Join a robot's elbow reducer to its rolling forearm. Datum: elbow axis y (right) crossing forearm axis x (rearward), z up.

- Reducer output: face at y 35.5, 26.5 mm across, M3 threads every 60° from +x on a 20.5 circle, 3 mm dowel at 150°. The fixed nose round it, 40.5 across, ends at y 37.5.
- Two 25×37×7 bearings: x −30 to −23 and −18 to −11.
- Roll drive: pilots in their bore, seats at x −9.5, M3 at y 23, z ±6.
- Upper arm stops: 4 mm pins at radius 24.5, from y 47 out; they must be met at ±125° from +x.
- Home magnet 3×2 at x −19.5, z −16.5, facing a sensor at y 51.
- Cover: M2 at z ±21, (x, y) = (−16.5, 33.5), (−12.5, 26.5).
- Front collar: bore 42.1.

Torque 5.4 N m, peak 9; forearm moment 3.8 N m. 200 a year.

Two axes have to cross squarely, so I mill one block of 6061-T6 rather than join two pieces. A barrel of 42 mm holds both bearings in a single 37.02 mm bore, open to the rear, with a 1.5 mm lip in front. The ring centres are 12 mm apart, so 3.8 N m loads them with about 320 N each. The roll drive pilots in the last 1.5 mm of the same bore.

A 10.5 mm plate meets the reducer, with a recess 1.5 mm deep for its output. Screws go in from the inner side. The thread at 180° lies behind the barrel, out of a key's reach, so five screws hold and a dowel sets the angle.

In front a wall runs out to y 50.5, hollowed to clear the nose. Its rear face, at x −16, meets the stop pins 20 mm above and below the axis, with 9 / 0.020 = 450 N at peak torque. It also holds the magnet.

The part in FreeCAD (millimetres):

```python
"""Elbow bracket. A plate on the elbow reducer's output, and a barrel for the forearm's bearings."""

import math
import FreeCAD as App
import Part
from FreeCAD import Vector


def polar(r, angle):
    return (r * math.cos(math.radians(angle)), r * math.sin(math.radians(angle)))


def ring(count, d, start=0):
    return [polar(d / 2, start + 360 * k / count) for k in range(count)]


THREADS = {2: (0.4, 1.6), 3: (0.5, 2.5)}  # pitch, core
M3_CLEAR = 3.4
EDGE = 0.4  # lead-in on seats, pilots and turned edges
PILOT_PLAY = 0.05
PIN_PRESS = 0.02
BOND_PLAY = 0.02
DOWEL_D = 3
MAGNET_T = 2
BOND_HOLE = 3.1
B6805_OUTSIDE = 37
B6805_SEAT = B6805_OUTSIDE + BOND_PLAY
# the flanged unit of size 11
WAVE_FLANGE_L = 6.5
WAVE_NOSE, WAVE_NOSE_L = 40.5, 28
WAVE_PROUD = 2  # the output, of the nose
WAVE_OUTPUT, WAVE_OUTPUT_CIRCLE = 26.5, 20.5
ARM_Y, ARM_T = 51, 8
ARM_BACK = ARM_Y + ARM_T
ELBOW_WAVE_Y = ARM_BACK + WAVE_FLANGE_L
ELBOW_OUT_Y = ELBOW_WAVE_Y - WAVE_NOSE_L - WAVE_PROUD
ELBOW_SCREWS, ELBOW_DOWEL = ring(6, WAVE_OUTPUT_CIRCLE, 240)[:5], [polar(WAVE_OUTPUT_CIRCLE / 2, 150)]  # the dowel stands between two of the output's six threads
DRUM_END = ARM_Y - 0.5
BLOCK_R, BLOCK_FRONT, BLOCK_REAR, BARREL_FRONT = 21, -23.5, -9.5, -31.5
BLOCK_Y, BLOCK_FACE_Y, HORN_X = 26.5, ELBOW_OUT_Y + 1.5, -16
COVER_SCREWS = [(-16.5, 33.5), (-12.5, 26.5)]
ROLL_FRONT_BEARING = -30
MOUNT_SCREWS = [(23, 6), (23, -6)]
WAYS = {"+x": (1, 0, 0), "-x": (-1, 0, 0), "+y": (0, 1, 0), "-y": (0, -1, 0), "+z": (0, 0, 1), "-z": (0, 0, -1)}


def spots(way, points, at):
    """Places on a face that looks along way: each a point and the direction into the part."""
    place = {"x": lambda u, v: (at, u, v), "y": lambda u, v: (u, at, v), "z": lambda u, v: (u, v, at)}[way[1]]
    return [(Vector(*place(*p)), Vector(*WAYS[way]) * -1) for p in points]


def spot(way, at, point=(0, 0)):
    return spots(way, [point], at)[0]


def drill(shape, places, d, depth):
    for point, inward in places:
        shape = shape.cut(Part.makeCylinder(d / 2, depth, point, inward))
    return shape


def tap(shape, places, size, depth, run_on=3):
    """A blind thread; its core hole goes run_on pitches deeper."""
    pitch, core = THREADS[size]
    shape = drill(shape, places, size, depth)
    return drill(shape, places, core, depth + run_on * pitch)


def cone(shape, places, top, bottom):
    for point, inward in places:
        shape = shape.cut(Part.makeCone(top / 2, bottom / 2, (top - bottom) / 2, point, inward))
    return shape


def seat(shape, places, d, depth):
    """A bore that fits, with its lead-in."""
    shape = drill(shape, places, d, depth)
    return cone(shape, places, d + 2 * EDGE, d)


def round_ended(arc_points, corners):
    """Face of an arc, closed by straight lines from its end through the corners to its start."""
    arc = Part.Arc(*arc_points).toShape()
    lines = Part.makePolygon([arc_points[2]] + corners + [arc_points[0]])
    return Part.Face(Part.Wire([arc] + lines.Edges))


COVER_HOLES = spots("+z", COVER_SCREWS, BLOCK_R) + spots("-z", COVER_SCREWS, -BLOCK_R)
ELBOW_MAGNET = [(-19.5, -16.5)]

block = round_ended(
    [Vector(BLOCK_FRONT, 0, BLOCK_R), Vector(BLOCK_FRONT, -BLOCK_R, 0), Vector(BLOCK_FRONT, 0, -BLOCK_R)],
    [Vector(BLOCK_FRONT, BLOCK_FACE_Y, -BLOCK_R), Vector(BLOCK_FRONT, BLOCK_FACE_Y, BLOCK_R)],
).extrude(Vector(BLOCK_REAR - BLOCK_FRONT, 0, 0))

barrel = Part.makeCylinder(BLOCK_R - 0.05, BLOCK_FRONT - BARREL_FRONT, Vector(BARREL_FRONT, 0, 0), Vector(1, 0, 0))

plate = round_ended(
    [Vector(0, BLOCK_Y, BLOCK_R), Vector(BLOCK_R, BLOCK_Y, 0), Vector(0, BLOCK_Y, -BLOCK_R)],
    [Vector(BLOCK_REAR, BLOCK_Y, -BLOCK_R), Vector(BLOCK_REAR, BLOCK_Y, BLOCK_R)],
).extrude(Vector(0, BLOCK_FACE_Y - BLOCK_Y, 0))

# closes the cover's front and meets the stop pins
horn_l = DRUM_END - BLOCK_FACE_Y
horn = Part.makeBox(HORN_X - BLOCK_FRONT, horn_l, 2 * BLOCK_R, Vector(BLOCK_FRONT, BLOCK_FACE_Y, -BLOCK_R))
horn = horn.cut(Part.makeCylinder(WAVE_NOSE / 2 + 0.5, horn_l + 2, Vector(0, BLOCK_FACE_Y - 1, 0), Vector(0, 1, 0)))

bracket = block.fuse(barrel).fuse(plate).fuse(horn).removeSplitter()

bracket = seat(bracket, [spot("+x", BLOCK_REAR)], B6805_SEAT, BLOCK_REAR - ROLL_FRONT_BEARING)  # one bore for both bearings and the roll drive's spigot
bracket = drill(bracket, [spot("-x", BARREL_FRONT)], B6805_OUTSIDE - 3, ROLL_FRONT_BEARING - BARREL_FRONT)
bracket = seat(bracket, [spot("+y", BLOCK_FACE_Y)], WAVE_OUTPUT + PILOT_PLAY, BLOCK_FACE_Y - ELBOW_OUT_Y)
bracket = drill(bracket, spots("-y", ELBOW_SCREWS, BLOCK_Y), M3_CLEAR, ELBOW_OUT_Y - BLOCK_Y)
bracket = drill(bracket, spots("-y", ELBOW_SCREWS, BLOCK_Y), 6, 4.5)
bracket = drill(bracket, spots("+y", ELBOW_DOWEL, ELBOW_OUT_Y), DOWEL_D - PIN_PRESS, 6)
bracket = tap(bracket, spots("+x", MOUNT_SCREWS, BLOCK_REAR), 3, 8)
bracket = drill(bracket, spots("+y", ELBOW_MAGNET, DRUM_END), BOND_HOLE, MAGNET_T)
bracket = tap(bracket, COVER_HOLES, 2, 4.8)

result = bracket.removeSplitter()
Part.show(result)
```
